- Throttles the air that brakes a pneumatic piston at the end of its stroke. A setter turns it with a 3 mm hexagon key.
- Datum: the outer face; depths run inwards on one axis.
- A fixed retainer ends at 7 mm. Its opening is a hexagon, 6.06 mm across flats.
- Smooth bore 7.5 mm from there to 13.5 mm, sealed by a 5x1.5 O-ring.
- M6x0.75 thread to 20.2 mm, then a 5.2 mm chamber to 24 mm.
- At 24 mm a 3 mm hole begins; its edge is the seat.
- Must shut fully, open in 2 to 4 turns, stay below the face and be impossible to wind out.
- 12 bar, dry air, -20 to 80 °C.
- 40,000 a year.

The needle is a slim turned part with a fine thread, so free-cutting brass suits it. Its socket is broached and the part nickel plated.

From the top, a 5.6 mm head passes through the retainer's hexagon. Below it a 7.4 mm collar is too wide to follow, and that makes the outer stop. The head is 6.75 mm long, so its top is still 0.25 mm below the face when the collar touches.

Shut, the top lies 2.5 mm deep. The travel of 2.25 mm is three turns of the 0.75 mm pitch. The collar carries the O-ring in a groove of 5 mm diameter, which squeezes the 1.5 mm cord by 17% and stays in the smooth bore over the whole travel.

The tip is a cone with sides at 20 degrees to the axis, from 3.8 down to 1.6 mm, so it closes on the 3 mm edge. One turn opens about 2.2 mm².

CAD program (FreeCAD, mm):

```python
"""Cushion needle. z = 0 is its top, which lies 2.5 below the outer face when shut; z is negative towards the tip."""

from math import cos, radians, sin, tan

import FreeCAD as App
import Part
from FreeCAD import Vector

KEY_PLAY = 0.06  # hexagon sockets over their keys, before plating
NEEDLE_THREAD = 6
NEEDLE_THREAD_DEPTH = 20.2
RETAINER_L = 7
VALVE_D = 7.5
CHAMBER_DEPTH = 24
SEAT_D = 3
NEEDLE_SHUT = 2.5
NEEDLE_OPEN = 0.25
NEEDLE_HEAD_D, NEEDLE_HEAD_L = 5.6, RETAINER_L - NEEDLE_OPEN
NEEDLE_KEY, NEEDLE_PILOT, NEEDLE_SOCKET_L = 3 + KEY_PLAY, 3.1, 3  # depth
COLLAR_D, COLLAR_L = VALVE_D - 0.1, 3.6
NEEDLE_RING = (5, 1.5)  # O-ring
NEEDLE_GROOVE_W = 2
NEEDLE_GROOVE_Z = -NEEDLE_HEAD_L - COLLAR_L / 2
NEEDLE_NECK_D, NEEDLE_NECK_L = 4.9, 1.3
NEEDLE_THREAD_END = NEEDLE_THREAD_DEPTH - NEEDLE_SHUT
STEM_D, TIP_D, CONE_ANGLE = 3.8, 1.6, 20
CONE = tan(radians(CONE_ANGLE))
NEEDLE_L = CHAMBER_DEPTH - NEEDLE_SHUT + (SEAT_D - TIP_D) / 2 / CONE
CONE_L = (STEM_D - TIP_D) / 2 / CONE


def turned(*outline):
    """An outline of (diameter, z) points, revolved about z."""
    points = [Vector(d / 2, 0, z) for d, z in outline]
    profile = Part.Face(Part.makePolygon(points + points[:1]))
    return profile.revolve(Vector(0, 0, 0), Vector(0, 0, 1), 360)


def ring_of(inner, outer, z0, z1):
    return turned((inner, z0), (outer, z0), (outer, z1), (inner, z1))


collar, foot = -NEEDLE_HEAD_L, -NEEDLE_HEAD_L - COLLAR_L
needle = turned((0, 0), (NEEDLE_HEAD_D, 0), (NEEDLE_HEAD_D, collar), (COLLAR_D, collar), (COLLAR_D, foot),
                (NEEDLE_NECK_D, foot), (NEEDLE_NECK_D, foot - NEEDLE_NECK_L), (NEEDLE_THREAD, foot - NEEDLE_NECK_L),
                (NEEDLE_THREAD, (NEEDLE_THREAD - NEEDLE_NECK_D) / 2 - NEEDLE_THREAD_END), (NEEDLE_NECK_D, -NEEDLE_THREAD_END),
                (STEM_D, -NEEDLE_THREAD_END), (STEM_D, CONE_L - NEEDLE_L), (TIP_D, -NEEDLE_L), (0, -NEEDLE_L))
needle = needle.cut(ring_of(NEEDLE_RING[0], VALVE_D, NEEDLE_GROOVE_Z - NEEDLE_GROOVE_W / 2, NEEDLE_GROOVE_Z + NEEDLE_GROOVE_W / 2))

corner_r = NEEDLE_KEY / 2 / cos(radians(30))
corners = [Vector(corner_r * cos(radians(a)), corner_r * sin(radians(a)), 0) for a in range(0, 360, 60)]
socket = Part.Face(Part.makePolygon(corners + corners[:1])).extrude(Vector(0, 0, -NEEDLE_SOCKET_L))
needle = needle.cut(socket)

pilot_l = NEEDLE_SOCKET_L + 0.5
needle = needle.cut(Part.makeCylinder(NEEDLE_PILOT / 2, pilot_l, Vector(0, 0, -pilot_l)))

result = needle.removeSplitter()
Part.show(result)
```
